An arm pushes a mains plug into an outlet and draws it out; this plate is the arm's floor and takes the pull. Measured from the swing axis along the arm, it carries a ball carriage (four M3 holes, 15 mm across by 16 mm along, centred at 72 mm) between two 3 mm side plates, whose inner faces lie 22.5 mm left and 33.5 mm right of the carriage's centre line; they have slots for 12 mm tabs at 60 and 82 mm. The drawn-in blades end at 194 mm, and the plate must reach the outlet's cover before them, pressing with 30 N. With the ram out, the plug can fold, and its blades, 7.9 mm wide, then cross the plate between 178 and 192 mm. The carriage passes on a tilting moment of 3.5 N m. One a year.

The carriage sets the thickness. Its 3.5 N m becomes 220 N on each row of screws, 16 mm apart. On a strip 22 mm wide between the side plates that bends to about 21 MPa beside a screw hole in 6 mm acrylic; 3 mm sheet would see four times as much, near its strength.

From the box a tongue 22 mm wide runs out to 196 mm, 2 mm past the blade tips, so it meets the cover plate and pushes the outlet off the blades. As a 102 mm strut it buckles at roughly 280 N, nine times the load. Fillets of 8 mm join it to the wide part.

The tip is forked, 10 mm wide and 22 mm deep, which passes the folded blades with 1 mm a side. Tabs 3 mm long enter the side plates for cementing. The outline and the 3.4 mm screw holes are laser cut in one go.

The part in CadQuery (millimetres):

```python
"""Arm bed. The fork in its tip passes the blades of a folded plug."""

import cadquery as cq

SIDES = (-1, 1)
M3_CLEAR = 3.4
SERVO_FLANGE_T = 2.5
HORN_FACE = 16.5
ACRYLIC_T = 3
SWING_SERVO_X, PUSH_SERVO_X = 14, -20
WHEEL_T = 3
RIGHT_CHEEK_X = SWING_SERVO_X + HORN_FACE + WHEEL_T
LEFT_CHEEK_X = PUSH_SERVO_X - SERVO_FLANGE_T - ACRYLIC_T  # its outer face
CHEEK_TOP = 93.5
CHEEK_STEP = 48
BED_TAB = 12
BED_TAB_Z = (60, 82)
CARRIAGE_Z = 72
CARRIAGE_HOLES = [(i * 7.5, j * 8) for i in SIDES for j in SIDES]
BED_T, STRIPPER_W, STRIPPER_TIP, STRIPPER_FORK = 6, 22, 196, (10, 22)

left, right, half = LEFT_CHEEK_X + ACRYLIC_T, RIGHT_CHEEK_X, STRIPPER_W / 2

fork = (
    cq.Workplane("XY")
    .box(STRIPPER_FORK[0], 2 * STRIPPER_FORK[1], BED_T, centered=(True, True, False))
    .edges("|Z")
    .fillet(3)
    .translate((0, STRIPPER_TIP, 0))
)

bed = (
    cq.Workplane("XY")
    .polyline([(left, CHEEK_STEP), (right, CHEEK_STEP), (right, CHEEK_TOP), (half, CHEEK_TOP), (half, STRIPPER_TIP), (-half, STRIPPER_TIP),
               (-half, CHEEK_TOP), (left, CHEEK_TOP)])
    .close()
    .extrude(BED_T)
    .edges("|Z")
    .edges(cq.selectors.BoxSelector((-half - 1, CHEEK_TOP - 1, -1), (half + 1, CHEEK_TOP + 1, BED_T + 1)))
    .fillet(8)
    .cut(fork)
    .edges("|Z")
    .edges(">Y")
    .fillet(1)
)

tabs = (
    cq.Workplane("XY")
    .pushPoints([(x, z) for x in (left, right) for z in BED_TAB_Z])
    .rect(2 * ACRYLIC_T, BED_TAB)
    .extrude(BED_T)
)
holes = (
    cq.Workplane("XY")
    .pushPoints([(x, CARRIAGE_Z + y) for x, y in CARRIAGE_HOLES])
    .circle(M3_CLEAR / 2)
    .extrude(BED_T)
)

result = bed.union(tabs).cut(holes)
```
